Three V-belts drive a robot's weapon, and a 90 mm idler roller presses on their backs; design the piece that holds the roller's M10 bolt on the motor plate and comes off for belt changes. With the idler axis as datum, the plate has M8 threads at (-38, -41) and (38, -41), motor screw heads 17.5 mm across at (-43, 30) and (63, 30), and a 46 mm pulley hub at (10, 83). There are 14 mm between the plate and the roller, the belts push with 800 N at 32 mm above the plate, the bolt reaches 9 mm into the piece, and one is needed a year.

The bolt needs a thread within a low space. A 10 mm plate of mild steel gives its 9 mm of engagement and leaves 4 mm under the roller. I laser-cut it, then tap the M10 hole in the plate itself, so no nut has to fit below.

The shape is a triangle. It is 106 mm wide at the foot, where two 9 mm holes take the M8 screws, and narrows to a rounded nose at the idler. That leaves both motor screw heads well clear.

The belt force acts 27 mm above the plate's middle and bends it with 800 × 27 = 21.6 N m. Across the bolt hole 38 mm of width remains, and the stress is 21,600 / 633 mm³ = 34 MPa, so the roller stays square to the belts.

Two screws from above release the piece. Zinc plating keeps rust away.

The part in FreeCAD (millimetres):

```python
"""Idler arm. It holds the idler against the backs of the slack spans, and comes off when the belts are changed."""

import math

import FreeCAD as App
import Part
from FreeCAD import Vector

IDLER_ARM_T = 10
IDLER_ARM, IDLER_SCREWS = [(0, 32, 16), (-63, -52, 10), (63, -52, 10)], [(-38, -41), (38, -41)]  # about the idler


def outline(points):
    """A polygon; a third number rounds that corner."""
    corners = [Vector(x, y, 0) for x, y, radius in points]
    arcs = []
    for i, (x, y, radius) in enumerate(points):
        corner = corners[i]
        before = (corners[i - 1] - corner).normalize()
        after = (corners[(i + 1) % len(corners)] - corner).normalize()
        inward = (before + after).normalize()
        half = before.getAngle(after) / 2
        reach = radius / math.tan(half)
        arcs.append(Part.Arc(corner + before * reach,
                             corner + inward * (radius / math.sin(half) - radius),
                             corner + after * reach))
    edges = []
    for i, arc in enumerate(arcs):
        edges.append(Part.LineSegment(arcs[i - 1].EndPoint, arc.StartPoint).toShape())
        edges.append(arc.toShape())
    return Part.Face(Part.Wire(edges))


part = outline(IDLER_ARM).extrude(Vector(0, 0, IDLER_ARM_T))
part = part.cut(Part.makeCylinder(5, IDLER_ARM_T + 2, Vector(0, 0, -1)))
for x, y in IDLER_SCREWS:
    part = part.cut(Part.makeCylinder(4.5, IDLER_ARM_T + 2, Vector(x, y, -1)))

result = part
Part.show(result)
```
